This part is the generator's floor and socket panel, and carries its circuit board. Datum: x from the middle, y back from the case's front plinth, z up from the bench.

- Front case half: M4 inserts at x ±88, z 28, facing back at y 5.
- Rear cover: its wall begins at y 179; M4 screws come through at x ±70, z 22 and 94. Its sides are 194 apart at floor level. An opening in its wall, x −62 to 62 and z 17 to 97, leaves the sockets and the air's way out clear.
- Feet, 4 tall, under x ±80, y 24 and 158.
- A 150 × 100 circuit board on six M3 standoffs with 4.2 shanks, at x −70, 0 and 70, y 59 and 149.
- Sockets at z 34: M8 at x −40, M6 at x −5, and M16 at x 38 with a flat 7 from its centre, on the side toward x 0.

Plugs push with 20 N. About 14 W of heat must escape, for a minute at a time, without a fan. It also serves as electrical ground. 1,500 a year.

Ground, floor and socket panel can all be one piece of metal: 5052-H32 aluminium sheet, 1.5 thick, which bends without cracking. It is laser cut and bent twice to one inside radius of 1.5, so it needs no tool of its own.

The floor is 193.5 wide and lies 4 above the bench, on its feet. A front flange rises to z 35, just enough for the two case screws. The rear plate, 156 wide, rises to z 104 to take the upper pair at z 94.

Air comes in through thirteen 3 × 30 slots in the floor at y 34, passes the board and leaves through thirteen more in the rear plate at z 74, about 11 cm² each.

The M16 socket sits in a D-shaped hole, so it can't turn when its plug is twisted. The rear nuts are pressed into the sheet, since nobody can hold a loose one behind it once the case is closed. The standoffs are pressed in too.

The model, in build123d:

```python
"""Chassis. Floor, front flange and rear plate in one sheet"""

from build123d import *

CASE_D = 182
WALL = 3
M4_CLEAR = 4.5
LOW_BOSS_X = 88
LOW_BOSS_Z = 28
SHEET, BEND_R, FLOOR_Z, FLOOR_W = 1.5, 1.5, 4, 193.5
FRONT_Y, FRONT_TOP, REAR_Y, REAR_TOP, REAR_W = 5, 35, CASE_D - WALL, 104, 156
REAR_SCREWS = [(x, z) for x in (-70, 70) for z in (22, 94)]
SOCKET_Z, DC_X, FOOT_X, SOCKET_X = 34, -40, -5, 38
DC_HOLE, FOOT_HOLE, SOCKET_HOLE, CLINCH_HOLE, STANDOFF_HOLE = 8.2, 6.2, 16.2, 5.4, 4.2
SOCKET_FLAT = 7.1  # the socket's D-hole keeps it from turning
VENT_W, VENT_L, VENT_PITCH, VENTS, GRILLE_Z, INLET_Y = 3, 30, 8, 13, 74, 34
BOARD_Y = 104
BOARD_HOLES = [(x, y) for x in (-70, 0, 70) for y in (-45, 45)]
UP = (Align.CENTER, Align.CENTER, Align.MIN)


def across(y):
    """The upright plane at y, drawn on in x and z; its normal points to the front."""
    return Plane.XZ.offset(-y)


REAR_HOLES = [(DC_X, SOCKET_Z, DC_HOLE), (FOOT_X, SOCKET_Z, FOOT_HOLE), *[(x, z, CLINCH_HOLE) for x, z in REAR_SCREWS]]
REAR_NOTCH = 5  # the floor's corners stop this far short of the rear plate's outer face

with BuildPart() as part:
    with BuildSketch(Plane.YZ) as section:
        for inset, mode in ((0, Mode.ADD), (SHEET, Mode.SUBTRACT)):
            with Locations(((FRONT_Y + REAR_Y) / 2, FLOOR_Z + inset)):
                RectangleRounded(REAR_Y - FRONT_Y - 2 * inset, 2 * REAR_TOP, BEND_R + SHEET - inset, align=(Align.CENTER, Align.MIN), mode=mode)
        Polygon((0, 0), (REAR_Y, 0), (REAR_Y, REAR_TOP), (BOARD_Y, REAR_TOP), (BOARD_Y, FRONT_TOP), (0, FRONT_TOP), align=None, mode=Mode.INTERSECT)
    extrude(amount=FLOOR_W / 2, both=True)
    with Locations(*[(s * (REAR_W + FLOOR_W) / 4, REAR_Y, 0) for s in (-1, 1)]):
        Box((FLOOR_W - REAR_W) / 2, 2 * REAR_NOTCH, REAR_TOP, align=UP, mode=Mode.SUBTRACT)
    with BuildSketch(across(REAR_Y)):
        with Locations((SOCKET_X, SOCKET_Z)):
            Circle(SOCKET_HOLE / 2)
        split(bisect_by=Plane.YZ.offset(SOCKET_X - SOCKET_FLAT))
        for x, z, d in REAR_HOLES:
            with Locations((x, z)):
                Circle(d / 2)
        with Locations((0, GRILLE_Z)), GridLocations(VENT_PITCH, 0, VENTS, 1):
            SlotOverall(VENT_L, VENT_W, rotation=90)
    with BuildSketch(across(FRONT_Y + SHEET)), Locations((-LOW_BOSS_X, LOW_BOSS_Z), (LOW_BOSS_X, LOW_BOSS_Z)):
        Circle(M4_CLEAR / 2)
    with BuildSketch(Plane.XY.offset(FLOOR_Z)):
        with Locations((0, BOARD_Y)), Locations(*BOARD_HOLES):
            Circle(STANDOFF_HOLE / 2)
        with Locations((0, INLET_Y)), GridLocations(VENT_PITCH, 0, VENTS, 1):
            SlotOverall(VENT_L, VENT_W, rotation=90)
    extrude(amount=SHEET, mode=Mode.SUBTRACT)

result = part.part
```
